Three motor leads pass up through a laser-cut slot in a sheet metal seat and would chafe on its edge. A liner must protect them.

- The slot is 17 x 9 mm with round ends, in 2 mm aluminium.
- The leads are 3 mm thick and lie side by side at 3.6 mm pitch along the slot.
- The motor's base lies flat on the sheet's top face. It covers nearly all of the slot except under its own opening for the leads, which is 13 x 4.4 mm with round ends and lies over the slot's middle. So nothing may stand above that face. Below there is free room.
- The motor turns at up to 4,800 rpm and shakes the leads.
- 800 a year, with no money for a mould.

The edge needs covering inside the slot and underneath, but not on top. So the bush goes in from below and is bonded.

Its sleeve is 16.7 x 8.7 mm, for 0.3 mm of play in the slot, and 1.7 mm high. It ends 0.3 mm under the top face, clear of the motor. A flange 1 mm thick and 18.7 x 10.7 mm overall stops it against the sheet and covers the lower edge.

The wall is 1 mm, which leaves a way of 14.7 x 6.7 mm for leads that span 10.2 mm. PA12 is tough and doesn't cut insulation, and powder printing makes the piece without a tool.

CAD program (CadQuery, mm):

```python
"""Lead bush. Lines the seat's slot for the motor leads, from below."""

import cadquery as cq

SEAT_T = 2
SEAT_LEAD_SLOT = (17, 9)
BUSH_WALL, BUSH_PLAY = 1, 0.3

def slot(grow):
    return [size - BUSH_PLAY + 2 * grow for size in SEAT_LEAD_SLOT]

body = cq.Workplane("XY").slot2D(*slot(0), angle=90).extrude(SEAT_T - BUSH_PLAY)
flange = cq.Workplane("XY").slot2D(*slot(BUSH_WALL), angle=90).extrude(-BUSH_WALL)
bore = cq.Workplane("XY").slot2D(*slot(-BUSH_WALL), angle=90).extrude(SEAT_T, both=True)

result = body.union(flange).cut(bore)
```
